Staff open this cover by hand, without tools, to swap a robot's battery. Datum: the floor under the robot's middle; x rearward, y outward, z up.

The shell has a seat 2 mm deep, from x 177.6 to 344.4 and z 51.6 to 137.4, with 7.4 mm corners and a ledge behind it. The outside there is at y 302, leans in by 1 degree, and from x 292 on curves round with a radius of 145 mm. The cover must continue that surface and its paint.

Behind, at y 278, are steel flanges at x 178 to 199 and 291 to 333, z 65 to 130. The battery's latch, 3 mm thick, turns on the rear one about x 305, z 104. Its finger tab stands out to y 294. Open, the tab lies at x 296 to 314, z 83 to 86; shut, at x 323 to 326. The cover must not close over an open latch. 1,000 a year.

It has to match a curved, painted shell, so it is moulded in ABS and painted like it: a 2 mm skin of 166 x 85 mm with 0.4 mm of gap all round.

The steel flanges are there anyway, so magnets hold it and nothing has to be unlocked. Two tubes reach in to y 278, one to each flange, and each takes an 8 x 3 mm magnet in its end. A 30 mm wide notch in the lower edge lets a fingernail in.

A third tube stands at x 312, z 86 and ends at y 283. It clears the flat latch by 2 mm, but meets the tab of an open one, which then holds the cover 11 mm off its seat. Once the cover is on, the same tube stands in the tab's path and keeps the latch shut.

All tubes taper so that they leave the mould straight inward. Where they meet the 2 mm skin their walls are 1.1 to 1.2 mm thick, as anything over about 1.2 mm leaves sink marks that show through the paint. Narrower bores, with a step in them for the magnets, would make those walls 1.7 to 1.9 mm. So the bore behind each magnet is nearly as wide as its seat, and the magnet rests on three ribs, 0.7 mm thick under it and up to 1 mm at the skin. A field 0.4 mm deep takes a label.

The model, in CadQuery:

```python
"""Battery hatch, drawn half a turn about z from its place on the robot: the brief's x and y are both negative here."""

import math
import cadquery as cq

DRAFT = 1
SLOPE = math.tan(math.radians(DRAFT))
BODY_X, BODY_Y, BOW_R, CORNER_R = 454, 302, 900, 145
INLAY = 2
SHELL_Z = 46
BROW_Z = 163
HATCH_X, HATCH_Z = (178, 344), (52, 137)
MAGNETS, FINGER_NOTCH, HATCH_GUARD = [(190, 94), (327, 123)], (30, 4), (312, 86)
BAY_Y = (-198, 278)
LATCH_T = 3


def half_outline(x, y, r):
    """The left part of the plan's front half: the straight side and the round corner that the hatch reaches into."""
    corner_x = math.sqrt((BOW_R - r) ** 2 - (y - r) ** 2) - (BOW_R - x)
    return cq.Workplane("XY").moveTo(0, -y).lineTo(-corner_x, -y).tangentArcPoint((-r, r)).wire()


def band(section):
    """A section of (inset, z) points, swept along the side of the base."""
    points = [(inset - BODY_Y, z) for inset, z in section]
    return cq.Workplane("YZ").polyline(points).close().sweep(half_outline(BODY_X, BODY_Y, CORNER_R))


def lean_in(z):
    return (z - SHELL_Z) * SLOPE


def skin(depth, start=0):
    """The layer of the shell's side that lies between start and depth."""
    low, high = SHELL_Z, BROW_Z
    return band([(lean_in(low) + start, low), (lean_in(high) + start, high), (lean_in(high) + depth, high), (lean_in(low) + depth, low)])


def prism(xs, zs, radius):
    """A block with round corners, right through the side of the shell."""
    return (
        cq.Workplane("XZ", origin=(sum(xs) / 2, -275, sum(zs) / 2))
        .rect(xs[1] - xs[0], zs[1] - zs[0])
        .extrude(35)
        .edges("|Y")
        .fillet(radius)
    )


def tube(profile):
    """A tube about z, from its (radius, height) points."""
    return cq.Workplane("XZ").polyline(profile).close().revolve(360, (0, 0, 0), (0, 1, 0))


def place(body, x, z, depth):
    """Stands a body on the left side's plane, pointing outwards."""
    plane = cq.Plane.named("XZ", origin=(-x, -depth, z))
    return cq.Workplane(obj=body.val().moved(cq.Location(plane)))


def hatch_bosses():
    seat_r = 4.03 - (4.03 - 3.8) * 3 / 26
    # leaves at most 1.2 mm of wall at the skin, against sink marks
    boss = tube([(4.05, 0), (4.85, 0), (5.1, 26), (3.8, 26), (seat_r, 3), (4.05, 3)])

    # three ribs in each tube, for the magnet to rest on
    growth = 2 * 23 * math.tan(math.radians(DRAFT / 2))
    rib = (
        cq.Workplane("XY", origin=(3.65, 0, 3))
        .rect(1.7, 0.7)
        .workplane(offset=23)
        .rect(1.7 + growth, 0.7 + growth)
        .loft(ruled=True)
    )
    for angle in (0, 120, 240):
        boss = boss.union(rib.rotate((0, 0, 0), (0, 0, 1), angle))

    # meets the tab of an open latch, and keeps a shut one shut
    guard = tube([(3.15, 0), (4, 0), (4.3, 21), (2.95, 21)])
    bosses = place(guard, *HATCH_GUARD, BAY_Y[1] + LATCH_T + 2)
    for x, z in MAGNETS:
        bosses = bosses.union(place(boss, x, z, BAY_Y[1]))
    return bosses.cut(skin(INLAY / 2, -20))


hatch = skin(INLAY).intersect(prism((-HATCH_X[1], -HATCH_X[0]), HATCH_Z, 7))
hatch = hatch.union(hatch_bosses())

label = prism((-HATCH_X[1] + 12, -HATCH_X[0] - 12), (HATCH_Z[0] + 4, HATCH_Z[0] + 46), 2)
hatch = hatch.cut(skin(0.4, -1).intersect(label))

# a notch for the fingernail
notch_x = -sum(HATCH_X) / 2
notch = prism(
    (notch_x - FINGER_NOTCH[0] / 2, notch_x + FINGER_NOTCH[0] / 2),
    (HATCH_Z[0] - FINGER_NOTCH[1], HATCH_Z[0] + FINGER_NOTCH[1]),
    3,
)
result = hatch.cut(notch)
```
